When our quadcopter's arms are folded for transport, each must be caught and held by a piece on the next arm's hinge. It has to click shut with a push under 30 N and come free by hand at 35 to 60 N, without tools.

It hangs under a lug 10.3 mm wide, on a vertical M4 bolt. Datum: the bolt's axis at the lug's underside; x across the lug, y outward. The folded arm carries a round pip, 5 mm in diameter, whose flat end is 6.7 mm below the datum. It must stop at x = -2, y = 35. It arrives from +x, +y, along a line 49° from the x axis, and may droop 2 mm. From the pip, the folded arm runs back toward -x, +y at 44° to the x axis; stay within 15 mm of the pip that way.

Expect road vibration, dust and spray residue. 4,800 a year.

A spring catch with no loose parts suits this, so I mould it in one piece in acetal, which flexes repeatedly and slides well on the pip.

A finger 3.4 mm thick runs out from the bolt, its top 0.3 mm below the pip. A 25° ramp starts 2.3 mm under the finger's top, so it picks up a drooping arm. The pip then crosses a bead 3.3 mm high and meets a 5.5 mm shoulder. The bead's far side is steeper, 55°, so that opening takes more force than shutting. I estimate 22 N to shut and 46 N to open, to be tested.

The pip bends the finger 3.0 mm over about 36 mm: 27 mm from the bead to the bend, and the sloping root, which is as thick and gives too. Strain is 1.5 × 3.4 × 3.0 / 36² = 1.2%, which acetal stands. At 2700 MPa and 15 mm width, the finger presses back with 2700 × 15 × 3.4³ × 3.0 / (4 × 36³) = 25.6 N. Bent, it tilts 5° along the pip's path; with 11° for friction, shutting takes 25.6 × tan 41° = 22 N and opening 25.6 × tan 61° = 46 N.

With finger and root 2.7 mm thick, the forces would be half as great, and the arm would come free at 23 N, 12 N short of the 35 N asked. The root has its extra thickness on the upper side, clear of the bolt's nut. The bead is cored from below to keep the wall even. The pocket leaves 2.4 mm behind the steep side, which takes the pull; with its inner end 1.6 mm further in, only 1.1 mm would be left there.

Two low cheeks straddle the lug, so one bolt is enough to stop the piece turning. The finger's end is cut off at a slant to clear the folded arm.

CAD program (build123d, mm):

```python
"""Arm rest. A spring finger under the lug. The folded neighbour's pip rides up the lead-in (about 22 N) and stops at the shoulder; about 46 N free it. y runs out from its screw."""

import math
from build123d import *

ROTOR_R = 700
HINGE_R = 335
PIN_Y = -27
FOLD = 134
REST_Y, REST_HALF, REST_LUG = 31, 20, 5.5
PIP_AT, PIP_D, PIP_Z = (42, -8), 5, -26.7  # under the nose; it clicks into the next arm's rest when folded
UP = (0, 0, 1)
BASE = (Align.CENTER, Align.CENTER, Align.MIN)
CUT, COMMON = Mode.SUBTRACT, Mode.INTERSECT


def tan(degrees):
    return math.tan(math.radians(degrees))


def turn(point, degrees):
    """A point of the plan, turned about the origin."""
    v = Vector(*point[:2]).rotate(Axis.Z, degrees)
    return v.X, v.Y


def level(z):
    return Plane.XY.offset(z)


def outline(corners, plane=Plane.XY):
    """A sketch through corners (u, v) or (u, v, radius)."""
    with BuildSketch(plane) as sketch:
        Polygon(*[c[:2] for c in corners], align=None)
        for u, v, radius in (c for c in corners if len(c) > 2):
            fillet(sketch.vertices().sort_by_distance((u, v, 0))[0], radius)
    return sketch.sketch


def pad(u0, u1, v0, v1, radius=0, plane=Plane.XY):
    return outline([(u, v, radius) if radius else (u, v) for u, v in ((u0, v0), (u1, v0), (u1, v1), (u0, v1))], plane)


def rod(start, end, d, end_d=None, mode=Mode.ADD):
    """A round boss or, cut, a hole; with end_d it tapers."""
    way = Vector(end) - Vector(start)
    with Locations(Plane(start, z_dir=way)):
        if end_d:
            Cone(d / 2, end_d / 2, way.length, align=BASE, mode=mode)
        else:
            Cylinder(d / 2, way.length, align=BASE, mode=mode)


FINGER_TOP, FINGER, FINGER_ROOT, REST_ROOT = PIP_Z + REST_HALF - 0.3, 3.4, 12, 3.5  # the sloping root is as thick as the finger, and bends with it
BEAD, HOLD_ANGLE, LEAD_ANGLE, LEAD_DROP, REST_SHOULDER = 3.3, 55, 25, 2.5, 5.5  # the lead-in starts under the finger's top and lifts a drooping arm
REST_UNDERSIDE = [(-6, -REST_ROOT), (4.5, -REST_ROOT), (FINGER_ROOT - 1.6, FINGER_TOP - FINGER), (36, FINGER_TOP - FINGER), (43, FINGER_TOP - LEAD_DROP - 1.3),
                  (54, FINGER_TOP - LEAD_DROP - 1.3)]
REST_SIDE = REST_UNDERSIDE + [(54, FINGER_TOP), (FINGER_ROOT, FINGER_TOP), (6, 0), (-6, 0)]
REST_PLAN = [(-8, -5.5, 1), (8, -5.5, 1), (8, 8), (7, 36, 8), (13.5, 44.5, 1.5), (6, 51.5, 1.5), (-7, 38, 5), (-8, 8)]


def pip_seat():
    """Where the folded arm's pip stands over the next arm's rest; x runs the way it leaves, y up."""
    reach = Vector(*turn((ROTOR_R - HINGE_R + PIP_AT[0], PIP_AT[1] - PIN_Y), 90 - FOLD))
    leaves = Vector(-reach.Y, reach.X).normalized()
    return Plane(reach + (-PIN_Y - HINGE_R, HINGE_R - REST_Y, FINGER_TOP), x_dir=leaves, z_dir=leaves.cross(Vector(UP)))


def bead_pocket():
    """It cores the bead out from below, to the finger's thickness under the crest; behind the steep side, which takes the pull, 2.4 mm is left."""
    seat = pip_seat()
    with BuildPart() as pocket:
        extrude(pad(5, 13, -3.9, 3.9, 1, Plane(seat.origin + (0, 0, -5), seat.x_dir, UP)), amount=6, taper=4)
        extrude(outline([(2, -5), (2, BEAD - FINGER), (5.5, BEAD - FINGER), (17.5, -5)], seat), amount=5, both=True, mode=COMMON)
    return pocket.part


r, side = PIP_D / 2, REST_LUG - REST_HALF * tan(1) + 0.15
crest = r + BEAD / tan(HOLD_ANGLE)
lead_in = [(crest + 0.8, BEAD), (crest + 0.8 + (BEAD + LEAD_DROP + 0.3) / tan(LEAD_ANGLE), -LEAD_DROP - 0.3)]
shoulder = [(-r - 3, -1), (-r - 2.6, REST_SHOULDER), (-r - 0.19, REST_SHOULDER), (-r + 0.07, -1)]
with BuildPart() as rest:
    extrude(outline(REST_SIDE, Plane.YZ), amount=15, both=True)
    extrude(outline([(r, -1), (r, 0), (crest, BEAD), (lead_in[1][0], BEAD), (lead_in[1][0], -1)], pip_seat()), amount=6, both=True)
    extrude(outline([*lead_in, (30, -LEAD_DROP - 0.3), (30, BEAD + 1), (crest + 0.8, BEAD + 1)], pip_seat()), amount=20, both=True, mode=CUT)
    extrude(outline(shoulder, pip_seat()), amount=5, both=True)
    for x0, x1 in ((side, 9), (-9, -side)):  # cheeks round the lug keep it from turning
        extrude(pad(x0, x1, -4.2, 3), amount=3, taper=1)
    extrude(outline(REST_PLAN, level(-11)), amount=15, taper=1, mode=COMMON)
    rod((0, 0, -4), (0, 0, 0), 4.5, mode=CUT)
    add(bead_pocket(), mode=CUT)

result = rest.part
```
